Set by hand in 3 degree steps, this rotating ring holds a compass's window and keeps it on the case. Heights are from the case's base: the case is 47.5 mm in diameter with its rim at 15.7 mm and a groove 0.6 mm deep from 11.95 to 13.45 mm; the window, 47.5 mm across and 1.8 mm thick with a 1.6 mm rounded top edge, rests on that rim and is cemented into this part. A spring nose with a 46 degree point presses inward with about 1.2 N, 14 mm up. Brackets and the spring block side access at 90, 180 and 270 degrees round the case, a lid skirt of 25.8 mm inside radius closes over everything, and the annual need is 50,000 for outdoor use near a magnetic needle.

A thin non-magnetic ring with a closed shoulder suits drawing: brass C260, 0.8 mm thick, with a 42.5 mm opening pierced in the top. The skirt clears the case by 0.1 mm all round.

Steps of 3 degrees need 120 teeth. They are knurled along the axis, 0.65 mm deep, with 90 degree gaps that admit the nose. At their roots 0.47 mm of wall remains, and their crests, at radius 24.98 mm, stay inside the lid.

Four lugs, each 4 mm wide between 0.7 mm slits, hang below the teeth. They stay straight until the ring is on, then punches bend them 50 degrees into the groove. Spaced 90 degrees apart, they can be bent midway between the obstructions. They reach about 0.35 mm under the groove's edge, clear its bottom, and let the ring lift some 0.4 mm before they catch.

CAD program (FreeCAD, mm):

```python
"""Bezel."""

from math import cos, radians, sin
import FreeCAD as App
import Part
from FreeCAD import Vector

CASE_R = 23.75
BEZEL_T, BEZEL_PLAY, BEZEL_TOP, BEZEL_BEND, BEZEL_BORE = 0.8, 0.1, 18.3, 1.6, 42.5
LUGS, LUG_W, LUG_SLIT, LUG_Z, LUG_BEND, LUG_FLAT = 4, 4, 0.7, 13.4, (0.65, -50), 0.3
CLICKS, TOOTH_H = 120, 0.65  # a knurl of 90 degrees
BEZEL_IN = BEZEL_TOP - BEZEL_T
BEZEL_R = CASE_R + BEZEL_PLAY + BEZEL_T
Z = Vector(0, 0, 1)


def ray(r, angle, start):
    return start + Vector(r * cos(radians(angle)), 0, r * sin(radians(angle)))


def arc(r, angle1, angle2, centre):
    angles = (angle1, (angle1 + angle2) / 2, angle2)
    return Part.Arc(*[ray(r, a, centre) for a in angles]).toShape()


def ring(parts):
    return Part.Face(Part.Wire(parts)).revolve(Vector(), Z, 360)


BAND_TOP = BEZEL_IN - BEZEL_BEND
LUG_L = radians(-LUG_BEND[1]) * (LUG_BEND[0] + BEZEL_T / 2) + LUG_FLAT


def under_teeth(width):
    """What lies below the serrations, so wide at each lug."""
    box = Part.makeBox(4 * BEZEL_T, width, LUG_Z, Vector(BEZEL_R - 2 * BEZEL_T, -width / 2, 0))
    return Part.makeCompound([box.rotated(Vector(), Z, k * 360 / LUGS) for k in range(LUGS)])


# the top, bent down to the serrated band
bend = Vector(BEZEL_R - BEZEL_T - BEZEL_BEND, 0, BAND_TOP)
top = ring([
    arc(BEZEL_BEND, 90, 0, bend),
    Part.makeLine(Vector(BEZEL_R - BEZEL_T, 0, BAND_TOP), Vector(BEZEL_R, 0, BAND_TOP)),
    arc(BEZEL_BEND + BEZEL_T, 0, 90, bend),
    Part.makePolygon([
        Vector(bend.x, 0, BEZEL_TOP),
        Vector(BEZEL_BORE / 2, 0, BEZEL_TOP),
        Vector(BEZEL_BORE / 2, 0, BEZEL_IN),
        Vector(bend.x, 0, BEZEL_IN),
    ]),
])

# the skirt, slit beside each lug
skirt = Part.makeCylinder(BEZEL_R, LUG_L, Vector(0, 0, LUG_Z - LUG_L))
skirt = skirt.cut(under_teeth(LUG_W + 2 * LUG_SLIT))

# the lugs, bent inward
lug_r, lug_angle = LUG_BEND
bend = Vector(BEZEL_R - BEZEL_T - lug_r, 0, LUG_Z)
inner = ray(lug_r, lug_angle, bend)
outer = ray(lug_r + BEZEL_T, lug_angle, bend)
lugs = ring([
    arc(lug_r, 0, lug_angle, bend),
    Part.makePolygon([
        inner,
        ray(LUG_FLAT, lug_angle - 90, inner),
        ray(LUG_FLAT, lug_angle - 90, outer),
        outer,
    ]),
    arc(lug_r + BEZEL_T, lug_angle, 0, bend),
    Part.makeLine(Vector(BEZEL_R, 0, LUG_Z), Vector(BEZEL_R - BEZEL_T, 0, LUG_Z)),
])
# turned to keep the seam of the ring between two lugs
lugs = lugs.rotated(Vector(), Z, 180 / LUGS).common(under_teeth(LUG_W))

# the serrated band
teeth = []
for k in range(2 * CLICKS):
    r, angle = BEZEL_R + TOOTH_H * (k % 2 - 0.5), radians(k * 180 / CLICKS)
    teeth.append(Vector(r * cos(angle), r * sin(angle), LUG_Z))
band = Part.Face(Part.makePolygon(teeth + teeth[:1])).extrude(Vector(0, 0, BAND_TOP - LUG_Z))

# band and skirt are bored out together
bore = Part.makeCylinder(
    BEZEL_R - BEZEL_T, BAND_TOP - LUG_Z + LUG_L, Vector(0, 0, LUG_Z - LUG_L)
)
result = band.fuse(skirt).cut(bore).fuse([top, lugs]).removeSplitter()
Part.show(result)
```
